Four arms of a quadcopter meet in the middle, and this plate ties them together from above.

Requirements, measured from the plate's centre:
- Arms point to 45°, 135°, 225° and 315°. Each has four M2.5 threads under the plate: 55 mm out and 11.5 mm to either side, and 35 mm out and 8 mm to either side.
- Each arm has a shallow step for the plate, which ends 60.4 mm out. The plate must not pass it.
- A hard landing on one arm pushes 136 N along the plate at that arm's screws.
- A controller case, 55 mm square, sits in the middle on a foam pad 38 mm square.
- Bundles of thin leads rise from below at x = ±32, near y = 0, and on the left also at x = -52. A pair for a buzzer rises at x = 3, y = -36.5.
- Dry outdoor use; 5,000 pieces a year.

A flat piece with holes, at 5,000 a year, doesn't justify a mould. I rout it from FR4, 1.6 mm thick.

The landing load runs in the plane of the plate. Shared over four screws it is 34 N each, and 34 / (2.5 x 1.6) = 8.5 MPa of bearing pressure, so thickness isn't critical.

Four lobes, 31 mm wide, follow the arms and end 60 mm out, 0.4 mm short of the steps. Between them the edge curves in to 47.5 mm from the centre. That saves weight and lets the left-hand leads at x = -52 pass outside. The plate is about 106 mm across.

Two windows, 15 x 25 mm with 5 mm corners, are centred at x = ±28 and take the leads at x = ±32.  Four slots, 27 x 4 mm, lie across the other axis; one at y = -36.5 passes the buzzer's pair. The sixteen screw holes are 2.9 mm, which gives M2.5 screws 0.2 mm all round.

The model, in build123d:

```python
"""Top plate."""

import functools
from build123d import *

ARM_ANGLES = (45, 135, 225, 315)  # two white arms, two red ones
OUTER_HOLES = [(55, -11.5), (55, 11.5)]
INNER_HOLES = [(35, -8), (35, 8)]
PLATE_T = 1.6
PLATE_HOLE_D = 2.9
LOBE_R, LOBE_W, TOP_WAIST = 60, 31, 47.5
TOP_SLOT, TOP_SLOT_Y = (27, 4), (36.5, 24)
TOP_WINDOW, TOP_WINDOW_X = (15, 25, 5), 28


def turned(points, angle):
    return [tuple(Vector(*p).rotate(Axis.Z, angle))[:2] for p in points]


@functools.cache
def make_top_plate():
    with BuildPart() as plate:
        with BuildSketch() as plan:
            with BuildLine():
                for angle in ARM_ANGLES:
                    lobe = turned([(LOBE_R, -LOBE_W / 2), (LOBE_R, LOBE_W / 2)], angle)
                    Line(*lobe)
                    ThreePointArc(lobe[1], *turned([(TOP_WAIST, 0)], angle + 45), *turned([(LOBE_R, -LOBE_W / 2)], angle + 90))
            make_face()
            fillet(plan.vertices(), 2)
            with Locations(*[(0, side * y) for y in TOP_SLOT_Y for side in (1, -1)]):
                SlotOverall(*TOP_SLOT, mode=Mode.SUBTRACT)
            with GridLocations(2 * TOP_WINDOW_X, 0, 2, 1):
                RectangleRounded(*TOP_WINDOW, mode=Mode.SUBTRACT)
        extrude(amount=PLATE_T, dir=(0, 0, 1))
        with Locations(*[p for angle in ARM_ANGLES for p in turned(OUTER_HOLES + INNER_HOLES, angle)]):
            Hole(PLATE_HOLE_D / 2)
    return plate.part


result = make_top_plate()
```
